A reception robot looks at its guests through a small camera in its chest. This part frames the camera's opening and holds its window.

- The chest wall is 2.5 mm thick, with a round hole of 18.2 mm. The part is put in from the front and must cover the hole's edge.
- The camera's barrel, 13.2 mm across, comes from behind and ends 0.5 mm behind the wall's front face. It must not touch.
- The window is a clear disc, 15.8 mm across and 1 mm thick. It should lie a little below the part's front, so that a wiping cloth doesn't catch its edge.
- The nearest microphone trims have their centres 29.5 mm to each side and are 13.5 mm across.
- Wiped daily with cleaner; no load.
- Metal look wanted.
- 3,000 a year.

A round metal trim at 3,000 a year is a lathe part: aluminium 6061-T6, turned from bar in one set-up.

The flange is 22 mm across, so it covers the 18.2 mm hole by 1.9 mm all round and stays well clear of the microphone trims. It stands 1.5 mm proud. Behind it, a spigot of 18 mm centres the ring in the wall. At 2.3 mm long it ends just short of the wall's inner face, and the ring is glued in.

The bore is 14 mm, which leaves 0.4 mm round the camera's barrel. From the front it opens to a seat of 16 mm, as deep as the flange is high. The window lies on that step, 0.5 mm under the front and 0.5 mm ahead of the barrel. Chamfers of 0.5 mm break both front edges.

The part in build123d (millimetres):

```python
"""Camera ring."""

from build123d import *

CAMERA_RING_D = 22
CAMERA_SPIGOT_D = 18
CAMERA_BORE_D = 14
CAMERA_RING_H = 1.5
CAMERA_SEAT_D = 16
SPIGOT_L = 2.3
EDGE = 0.5  # chamfers on both front edges
UP = (Align.CENTER, Align.CENTER, Align.MIN)
DOWN = (Align.CENTER, Align.CENTER, Align.MAX)

with BuildPart() as ring:
    Cylinder(CAMERA_RING_D / 2, CAMERA_RING_H, align=UP)
    Cylinder(CAMERA_SPIGOT_D / 2, SPIGOT_L, align=DOWN)
    Hole(CAMERA_BORE_D / 2, 5)
    Cylinder(CAMERA_SEAT_D / 2, CAMERA_RING_H, align=UP, mode=Mode.SUBTRACT)
    chamfer(ring.edges().group_by(Axis.Z)[-1], EDGE)

result = ring.part
```
